- Joins a fruit gripper to a small robot arm, so that the finished hand can go on and come off from outside.
- Datum: the arm's mounting face, on the tool axis; x points to the flange's dowel hole.
- Arm: ISO 9409-1-31.5-4-M5, with four M5 threads on a 31.5 mm circle at 45°, a 20 mm centring bore and a 5 mm dowel on that circle.
- Hand: an acetal collar, 53 mm bore and 66 mm outside, with four 4.5 mm countersunk radial holes on the x and y axes, 6 mm from its end. A 3.1 mm dowel hole, 4 deep, is in the end face at radius 29.8, at −45°.
- Above the datum, leave everything over 15 mm free for the hand's air fitting.
- A sideways knock of 250 N acts 79 mm from the datum.
- Rinse water, 200 a year.

The hand covers the arm's screws, so this piece goes on first and takes the hand from the side. It is turned from 6061-T6, milled for the screw pockets, drilled, tapped and anodised.

A 52.9 mm pilot, 10 mm high, enters the collar with 0.1 mm of play. Its ring is about 6 mm thick at the four radial M4 threads, which suits M4 × 12 countersunk screws. The 2.5 mm rim carries the collar's end and a 3 mm dowel that sets the angle. The pilot's top is 12.5 mm above the arm, under the 15 mm limit.

Toward the arm there is a 20 mm spigot, 3 mm long. The floor is 4 mm thick, so M5 × 10 screws reach 6 mm into the flange. The 41 mm recess clears their heads by only 0.5 mm, so an 18 mm pocket widens it round each. If one M5 took the whole knock, it would see 250 × 79 / 31.5 = 630 N, or 44 MPa.

CAD program (FreeCAD, mm):

```python
"""Arm adapter. The underside is the tool's side of ISO 9409-1-31.5-4-M5"""

import math
import FreeCAD as App
import Part
from FreeCAD import Vector

HUB_CLOCK = 45  # the hand's dowel sits so far clockwise of the flange's, seen from the hand
LEAD_IN = 0.5
PILOT_PLAY = 0.1  # off the diameter of every pilot
DOWEL_D = 3
DOWEL_PRESS = 0.02
M4 = 4
M5_CLEAR = 5.5
WRIST_H, WRIST_END_D = 41.5, 66  # height of the hand's wrist, and outside of its collar, which takes the radial screws
WRIST_ROOM = [(80, -23.5), (66, -26.5), (53, -WRIST_H)]  # bore, and the height that it reaches down to
ISO_PCD = 31.5
ISO_SPIGOT_D = 20
ISO_SPIGOT_H = 3
ISO_DOWEL_D = 5
ISO_PLAY = 0.02  # h7
ADAPTER_T, ADAPTER_RIM_T, ADAPTER_PILOT_H, ADAPTER_RECESS_D, ADAPTER_BORE = 4, 2.5, 10, 41, 14
ADAPTER_POCKET_D = 18  # round each flange screw
ADAPTER_SCREW_L = 12
ADAPTER_SCREW_Z = 6
ADAPTER_DOWEL_R = 29.8
PILOT_D = WRIST_ROOM[-1][0] - PILOT_PLAY
Z = Vector(0, 0, 1)


def polar(radius, angle):
    return radius * math.cos(math.radians(angle)), radius * math.sin(math.radians(angle))


def radial(radius, z, start=0):
    """Four places round the tool axis, each with its z outward."""
    return [App.Placement(Vector(*polar(radius, start + 90 * k), z),
                          App.Rotation(Z, start + 90 * k) * App.Rotation(Vector(0, 1, 0), 90)) for k in range(4)]


rim, spigot, pilot = WRIST_END_D / 2, (ISO_SPIGOT_D - ISO_PLAY) / 2, PILOT_D / 2
top = ADAPTER_RIM_T + ADAPTER_PILOT_H


def through(diameter, x, y):
    """A drill through the whole height."""
    return Part.makeCylinder(diameter / 2, top + ISO_SPIGOT_H, Vector(x, y, -ISO_SPIGOT_H))


profile = [(ADAPTER_BORE / 2, -ISO_SPIGOT_H), (spigot - LEAD_IN, -ISO_SPIGOT_H), (spigot, LEAD_IN - ISO_SPIGOT_H), (spigot, 0), (rim - LEAD_IN, 0), (rim, LEAD_IN),
           (rim, ADAPTER_RIM_T), (pilot, ADAPTER_RIM_T), (pilot, top - LEAD_IN), (pilot - LEAD_IN, top), (ADAPTER_RECESS_D / 2, top),
           (ADAPTER_RECESS_D / 2, ADAPTER_T), (ADAPTER_BORE / 2, ADAPTER_T)]
points = [Vector(x, 0, z) for x, z in profile]
face = Part.Face(Part.makePolygon(points + points[:1]))
face = face.rotated(Vector(0, 0, 0), Z, 45)  # the seam of the recess falls in a pocket
adapter = face.revolve(Vector(0, 0, 0), Z, 360)

cuts = []
for k in range(4):
    x, y = polar(ISO_PCD / 2, 45 + 90 * k)
    cuts.append(through(M5_CLEAR, x, y))
    cuts.append(Part.makeCylinder(ADAPTER_POCKET_D / 2, top - ADAPTER_T + 1, Vector(x, y, ADAPTER_T)))
cuts.append(through(ISO_DOWEL_D - DOWEL_PRESS, ISO_PCD / 2, 0))
for place in radial(pilot, ADAPTER_RIM_T + ADAPTER_SCREW_Z):
    screw = Part.makeCylinder(M4 / 2, ADAPTER_SCREW_L + 1, Vector(0, 0, -ADAPTER_SCREW_L))
    cuts.append(screw.transformed(place.toMatrix()))
cuts.append(through(DOWEL_D - DOWEL_PRESS, *polar(ADAPTER_DOWEL_R, -HUB_CLOCK)))

result = adapter.cut(cuts).removeSplitter()
Part.show(result)
```
